We need 500,000 a year of the rear half of an RJ45 coupler, which also has to snap it into a panel. Sizes in mm from the joint's centre.

- Panel: front face 6.9 ahead, 1.5 to 1.6 thick; hole 14.7 wide, upper edge 11.25 to 11.85 up. The lower edge is hooked first, then the coupler swings level. Push 30 N at most; a finger releases it.
- Front housing: 14.7 x 16.2 outside, roof 8.0 up; rebate 13.5 wide, from 7.5 down to 6.65 up, 0.6 deep. Joined for good.
- Plug to IEC 60603-7, tab down, from 17.7 behind: opening 11.91 x 6.83, floor 4.1 down, notches 6.30 and 4.06 wide, 5.7 and 6.8 down; catch 2.4 and plug stop 8.5 inside that face.
- Board: 11.9 x 0.8, underside 5.0 up, end 13.35 behind.
- Eight contact tips: 0.46 wide, 1.02 pitch, 16.0 behind, 3.2 up, rising 2.

Cord pull 50 N; dry rooms, UL 94 V-0.

The latch decides this part. Its hook reaches 12.7 mm up, so it overlaps the highest hole edge by 0.85 mm and must sink 1.45 mm past the lowest. A 1.5 mm arm bending over the 7.7 mm from root to hook would strain 5.5%, and PC-ABS V0 yields near 4%.

So the roof is the spring. A window opens it from the joint to beneath the root, three gussets hang over that window, and the roof behind bends. I estimate 6 N and about 2% strain, to be tested. The hook's face is undercut 10 degrees against slipping under a pull.

The part is injection moulded with a straight pull. The window opens toward the joint, so it needs no slide, and the tab's catch, board guides and comb are cored from there too.

A 0.5 mm tongue on the sides and bottom carries a 0.35 mm ridge for ultrasonic welding. At about 41 x 0.5 mm of weld, 50 N gives 2.4 MPa on average.

The model, in FreeCAD:

```python
"""Rear housing.

y runs to the rear from the coupler's front face, so the joint is at y = 15; x and z are from the joint's centre, z up.
"""

import FreeCAD as App
import Part
from FreeCAD import Vector
from math import radians, sqrt, tan

LENGTH, SEAM = 32.7, 15.0
WIDTH, HEIGHT, CORNER = 14.7, 16.2, 0.4  # at the seam; the draft leaves 14.4 x 15.9 at the rear face
DRAFT = 0.5  # in the sockets too, where the standard has 0.25
SHUT_OFF = 3  # the least lean of an edge along which the mould's halves shut on each other
BITE = 0.3  # how far an added feature reaches into its wall
LEAN = tan(radians(DRAFT))
SHUT_LEAN = tan(radians(SHUT_OFF))
SOCKET_W, SOCKET_H, FLOOR = 11.91, 6.83, -4.1  # at the plug stops
TAB_W = 6.3
STEP = -5.7
NOTCH_W = 4.06
NOTCH_FLOOR, LIP_L = -6.8, 1.6
CATCH, MOUTH_CHAMFER = 2.4, 0.3
STOP, STOP_GAP, STOP_H = 8.5, 6.6, 2.0  # the plug's nose passes between the stops
REAR_LIP = -6.9
PINS, PITCH = 8, 1.02
ROOF = FLOOR + SOCKET_H
FACE_WALL, SHELF, BAY = 1.4, 1.2, 10.0  # the socket ends at the bay
ROOM_W, CEILING, LANE_W, GUIDE_SPAN = 12.0, 6.65, 8.4, 10.5
COMB_LEAN, TOOTH, SLOT_W, SLOT_MOUTH, SLOT_LEAD = 13, 0.9, 0.56, 0.82, 0.25  # teeth this thin fill no higher
BOARD_L = 24.0
BOARD_T = 0.8
BOARD_UNDER = 5.0
BOARD_PLAY, FUNNEL_H, FUNNEL_L = 0.1, 0.6, 1.5  # play under it and along it, and the lead-in of its guides
BOARD_TOP, BOARD_STOP = BOARD_UNDER + BOARD_T, (LENGTH - BOARD_L - BOARD_PLAY) / 2
LIP = 0.6
SPIGOT_L = 0.5
SPIGOT_PLAY = 0.03
DIRECTOR_W, DIRECTOR_H, DIRECTOR_ANGLE = 0.5, 0.35, 60
HOOK = 8.1
LATCH_W, LATCH_UNDER, LATCH_T, LATCH_R = 10.5, 10.2, 1.5, 1.7
LATCH_TIP, HOOK_H, HOOK_LAND = 5.7, 1.0, 0.2
LATCH_TIP_H, NOSE_R = 0.5, 8  # the blunt tip passes under the hole's edge as the coupler swings in; the nose is crowned
HOOK_UNDERCUT = 10  # its face doesn't turn into a ramp when the latch leans under a pull
ROOT_FRONT, ROOT_BACK, ROOT_R, GUSSET = 15.8, 19.1, 1.0, 1.1
WINDOW_W, WINDOW_END, WINDOW_R = 11.5, 20.4, 0.75  # this wide at the seam; its sides lean in, for the mould to shut
ROOT_W, ROOT_TOE = 7.9, 0.5  # the root's foot on the roof behind the window, and the radius of its corners
LATCH_TOP, ROOT_WALL = LATCH_UNDER + LATCH_T, ROOT_BACK - LATCH_T
ROOT_UNDER = HEIGHT / 2 - (WINDOW_END - SEAM) * LEAN + (WINDOW_END - ROOT_BACK) * SHUT_LEAN
ROOT_PARTING = [(y, ROOT_UNDER + (ROOT_BACK - y) * SHUT_LEAN) for y in (ROOT_BACK, ROOT_FRONT)]
ARM_PARTING = [(ROOT_FRONT, 10.0), (HOOK - HOOK_LAND, LATCH_TOP)]
PIN_X = [(pin - (PINS - 1) / 2) * PITCH for pin in range(PINS)]  # pins 1 to 8 in front, 8 to 1 behind


def polygon(points):
    """A closed polygon."""
    return Part.makePolygon([*points, points[0]])


def arc(start, end, radius):
    """An arc in y and z that bulges to the left on its way from start to end."""
    half = (end - start) * 0.5
    sagitta = radius - sqrt(radius**2 - half.Length**2)
    middle = start + half + Vector(0, -half.z, half.y) * (sagitta / half.Length)
    return Part.Arc(start, middle, end).toShape()


def edge_at(shape, point):
    """The edge whose middle is nearest to the point."""
    return min(shape.Edges, key=lambda edge: (edge.CenterOfMass - point).Length)


def prism(width, points):
    """A centred prism from its outline in y and z."""
    outline = polygon([Vector(-width / 2, y, z) for y, z in points])
    return Part.Face(outline).extrude(Vector(width, 0, 0))


def between(start, first, end, last, x=0):
    """A solid along y between two rectangles, each given by its width and its two heights."""
    (width, low, high), (end_width, end_low, end_high) = first, last
    side = prism(2 * WIDTH, [(start, low), (end, end_low), (end, end_high), (start, high)])
    plan = polygon([
        Vector(x - width / 2, start, -HEIGHT),
        Vector(x + width / 2, start, -HEIGHT),
        Vector(x + end_width / 2, end, -HEIGHT),
        Vector(x - end_width / 2, end, -HEIGHT),
    ])
    return side.common(Part.Face(plan).extrude(Vector(0, 0, 2 * HEIGHT)))


def block(start, end, width, low, high, draft=DRAFT, x=0):
    """A block along y that narrows by the draft on its way from start to end."""
    inset = abs(end - start) * tan(radians(draft))
    return between(start, (width, low, high), end, (width - 2 * inset, low + inset, high - inset), x)


def pair(start, end, width, gap, low, high, draft):
    """Two such blocks, with a gap between them at the start."""
    half = block(start, end, (width - gap) / 2, low, high, draft, (width + gap) / 4)
    return half.fuse(half.mirror(Vector(0, 0, 0), Vector(1, 0, 0)))


def channel(y, width, low, high, inner_width, inner_low):
    """The outline at y of a U that is open at the top."""
    outer, inner = width / 2, inner_width / 2
    points = [(-outer, high), (-outer, low), (outer, low), (outer, high),
              (inner, high), (inner, inner_low), (-inner, inner_low), (-inner, high)]
    return polygon([Vector(x, y, z) for x, z in points])


def turned(shape):
    """From the front socket's place to the rear one's, which is upright too"""
    return shape.rotated(Vector(0, 0, 0), Vector(0, 0, 1), 180).translated(Vector(0, LENGTH, 0))


def socket_room():
    """The room of the plug's body, from the face to the bay."""
    flare = STOP * LEAN
    return block(0, BAY, SOCKET_W + 2 * flare, FLOOR - flare, ROOF + flare)


def wedges():
    """Where the rooms for the contacts and the plug's tab open into the socket: the edges of rails and ledges lean apart"""
    rooms = []
    for start, width, wall, depth, out in ((FACE_WALL, LANE_W, ROOF, BITE, 1), (CATCH, TAB_W, FLOOR, FLOOR - STEP, -1)):
        ends = []
        for y in (start, BAY):
            flare = (y - start) * SHUT_LEAN
            in_socket, in_wall = flare - (STOP - start) * LEAN, depth + (y - start) * LEAN
            ends.append((width + 2 * flare, *sorted((wall - out * in_socket, wall + out * in_wall))))
        rooms.append(between(start, ends[0], BAY, ends[1]))
    return rooms[0].fuse(rooms[1])


def window(top_lean):
    """The opening in the rear roof under the latch's gussets. Its two round ends reach past the root, to free its foot"""
    end = WINDOW_W / 2 - (WINDOW_END - SEAM) * SHUT_LEAN
    plan = [(0, SEAM), (WINDOW_W / 2, SEAM), (end, WINDOW_END), (ROOT_W / 2, WINDOW_END), (ROOT_W / 2, ROOT_WALL), (0, ROOT_WALL)]
    room = Part.Face(polygon([Vector(x, y, CEILING) for x, y in plan])).extrude(Vector(0, 0, HEIGHT / 2))
    middle = CEILING + HEIGHT / 4
    room = room.makeFillet(WINDOW_R, [edge_at(room, Vector(x, WINDOW_END, middle)) for x in (end, ROOT_W / 2)])
    room = room.makeFillet(ROOT_TOE, [edge_at(room, Vector(ROOT_W / 2, ROOT_WALL, middle))])
    room = room.fuse(room.mirror(Vector(0, 0, 0), Vector(1, 0, 0))).removeSplitter()
    top = [(y, ROOT_UNDER + (ROOT_BACK - y) * top_lean) for y in (LENGTH, 0)]
    return room.common(prism(WIDTH, [(0, 0), (LENGTH, 0), *top]))


def comb():
    """A slot for each contact's tip, behind the face wall. It leans as the tip swings, which stays 0.6 deep in it at any lift"""
    side = [(SLOT_W / 2, 0), (SLOT_W / 2, TOOTH - SLOT_LEAD), (SLOT_MOUTH / 2, TOOTH)]
    end = LANE_W / 2 + BITE
    outline = [(-end, TOOTH), (-end, BITE - FACE_WALL), (end, BITE - FACE_WALL), (end, TOOTH)]
    for pin in reversed(PIN_X):
        outline += [(pin + x, y) for x, y in reversed(side)] + [(pin - x, y) for x, y in side]
    face = Part.Face(polygon([Vector(x, y, 0) for x, y in outline]))
    teeth = face.extrude(Vector(0, 0, CEILING - ROOF + 2 * BITE))
    teeth.Placement = App.Placement(Vector(0, FACE_WALL, ROOF), App.Rotation(Vector(1, 0, 0), -COMB_LEAN))
    return teeth.cut(socket_room().cut(wedges()))


def shell(length, lip):
    """One RJ45 socket, from its face at y = 0 to the seam."""
    part = block(length, 0, WIDTH, -HEIGHT / 2, HEIGHT / 2)
    part = part.makeFillet(CORNER, [edge for edge in part.Edges if abs(edge.CenterOfMass.y - length / 2) < 1])

    # Mouth: the plug's body, then the stepped notch whose shoulders catch its tab
    part = part.cut(socket_room())
    part = part.cut(prism(TAB_W, [(0, 0), (0, STEP), (CATCH, STEP), (CATCH, 0)]))
    part = part.cut(prism(NOTCH_W, [(0, 0), (0, lip), (LIP_L, NOTCH_FLOOR), (CATCH, NOTCH_FLOOR), (CATCH, 0)]))
    mouth = []
    for edge in part.Edges:
        middle = edge.CenterOfMass
        if abs(middle.y) < 1e-5 and abs(middle.x) < SOCKET_W / 2 + 2 * BITE and NOTCH_FLOOR < middle.z < ROOF + 1:
            mouth.append(edge)
    part = part.makeChamfer(MOUTH_CHAMFER, mouth)

    # Plug stops, between the ledges and the side walls
    part = part.fuse(pair(STOP, BAY, SOCKET_W + 2 * BITE, STOP_GAP, FLOOR - BITE, FLOOR + STOP_H, -DRAFT))

    # Rooms cored from the joint side; they leave a guide under and over each edge of the board
    for start, width, gap, low, high in (
        (FACE_WALL, ROOM_W, GUIDE_SPAN, ROOF + SHELF, CEILING),  # over the rails
        (FACE_WALL, LANE_W, 0, ROOF - BITE, CEILING),  # for the contacts
        (BOARD_STOP, ROOM_W, 0, BOARD_UNDER - BOARD_PLAY, BOARD_TOP),  # for the board
        (CATCH, ROOM_W, 0, NOTCH_FLOOR, FLOOR - SHELF),  # under the ledges
        (BAY, ROOM_W, 0, NOTCH_FLOOR, CEILING),  # between the sockets
    ):
        grown = (start - CATCH) * LEAN
        if gap:
            room = pair(start, length, width + 2 * grown, gap, low - grown, high + grown, -DRAFT)
        else:
            room = block(start, length, width + 2 * grown, low - grown, high + grown, -DRAFT)
        part = part.cut(room)
    part = part.cut(prism(GUIDE_SPAN, [(BAY, BOARD_UNDER - FUNNEL_H), (BAY, BOARD_TOP + FUNNEL_H), (BAY - FUNNEL_L, BOARD_TOP), (BAY - FUNNEL_L, BOARD_UNDER)]))
    return part.cut(wedges()).fuse(comb())


def latch():
    """The keystone's springy latch: it stands behind the seam and reaches over the front housing."""
    foot, throat = HEIGHT / 2 - BITE, HOOK - HOOK_H * tan(radians(HOOK_UNDERCUT))
    outer = (ROOT_BACK, LATCH_TOP - (ROOT_BACK - HOOK) * LEAN)
    inner = (ROOT_FRONT, LATCH_UNDER - (ROOT_FRONT - LATCH_TIP) * LEAN)
    points = [
        Vector(-WIDTH / 2, y, z)
        for y, z in (
            (HOOK - HOOK_LAND, LATCH_TOP + HOOK_H),
            (HOOK, LATCH_TOP + HOOK_H),
            (throat, LATCH_TOP),
            outer,
            (ROOT_BACK, foot),
            (ROOT_FRONT, foot),
            inner,
            (LATCH_TIP, LATCH_UNDER),
            (LATCH_TIP, LATCH_UNDER + LATCH_TIP_H),
        )
    ]
    nose = arc(points[-1], points[0], NOSE_R)
    part = Part.Face(Part.Wire([nose, *Part.makePolygon(points).Edges])).extrude(Vector(WIDTH, 0, 0))
    for corner, radius in ((outer, LATCH_R), (inner, ROOT_R)):
        part = part.makeFillet(radius, [edge_at(part, Vector(0, *corner))])

    # The sides draft both ways from the parting
    end = LATCH_W / 2 - LENGTH * LEAN
    plan = [(end, -LENGTH), (LATCH_W / 2, 0), (end, LENGTH), (-end, LENGTH), (-LATCH_W / 2, 0), (-end, -LENGTH)]
    sections = [
        polygon([Vector(px, y + py, z) for px, py in plan])
        for y, z in ((ROOT_BACK, 0), *ROOT_PARTING, *ARM_PARTING, (HOOK - HOOK_LAND, HEIGHT))
    ]
    part = part.common(Part.makeLoft(sections, True, True))

    # Two pockets leave three gussets in the root
    top = LATCH_UNDER - (ROOT_WALL - LATCH_TIP) * LEAN
    pocket_w = (LATCH_W - 3 * GUSSET) / 2
    for x in (-GUSSET / 2 - pocket_w, GUSSET / 2):
        part = part.cut(Part.makeBox(pocket_w, ROOT_WALL - SEAM, top - foot, Vector(x, SEAM, foot)))
    return part


part = turned(shell(LENGTH - SEAM, REAR_LIP)).fuse(latch())
roof = HEIGHT / 2 - (ROOT_BACK + ROOT_TOE - SEAM) * LEAN
points = [
    Vector(-ROOT_W / 2, y, z)
    for y, z in (
        (ROOT_BACK, roof + ROOT_TOE),
        (ROOT_BACK - ROOT_TOE, roof + ROOT_TOE),
        (ROOT_BACK - ROOT_TOE, roof - ROOT_TOE),
        (ROOT_BACK + ROOT_TOE, roof - ROOT_TOE),
        (ROOT_BACK + ROOT_TOE, roof),
    )
]
toe = arc(points[-1], points[0], ROOT_TOE)
root_foot = Part.Face(Part.Wire([toe, *Part.makePolygon(points).Edges])).extrude(Vector(ROOT_W, 0, 0))
part = part.fuse(root_foot).cut(window(LEAN))

# The weld's tongue, and its energy director as moulded, before it melts into the rebate's floor
edge, grown = LIP + SPIGOT_PLAY, (LENGTH - SEAM - CATCH) * LEAN
width, low, high = WIDTH - 2 * edge, edge - HEIGHT / 2, CEILING - SPIGOT_PLAY
tongue = Part.Face(channel(SEAM, width, low, high, ROOM_W + 2 * grown, NOTCH_FLOOR - grown)).extrude(Vector(0, -SPIGOT_L, 0))
inset = DIRECTOR_H * tan(radians(DIRECTOR_ANGLE / 2))
director = Part.makeLoft(
    [
        channel(SEAM - SPIGOT_L, width, low, high, width - 2 * DIRECTOR_W, low + DIRECTOR_W),
        channel(SEAM - SPIGOT_L - DIRECTOR_H, width - 2 * inset, low + inset, high - inset,
                width - 2 * (DIRECTOR_W - inset), low + DIRECTOR_W - inset),
    ],
    True,
    True,
)

result = part.fuse(tongue).fuse(director).removeSplitter()
Part.show(result)
```
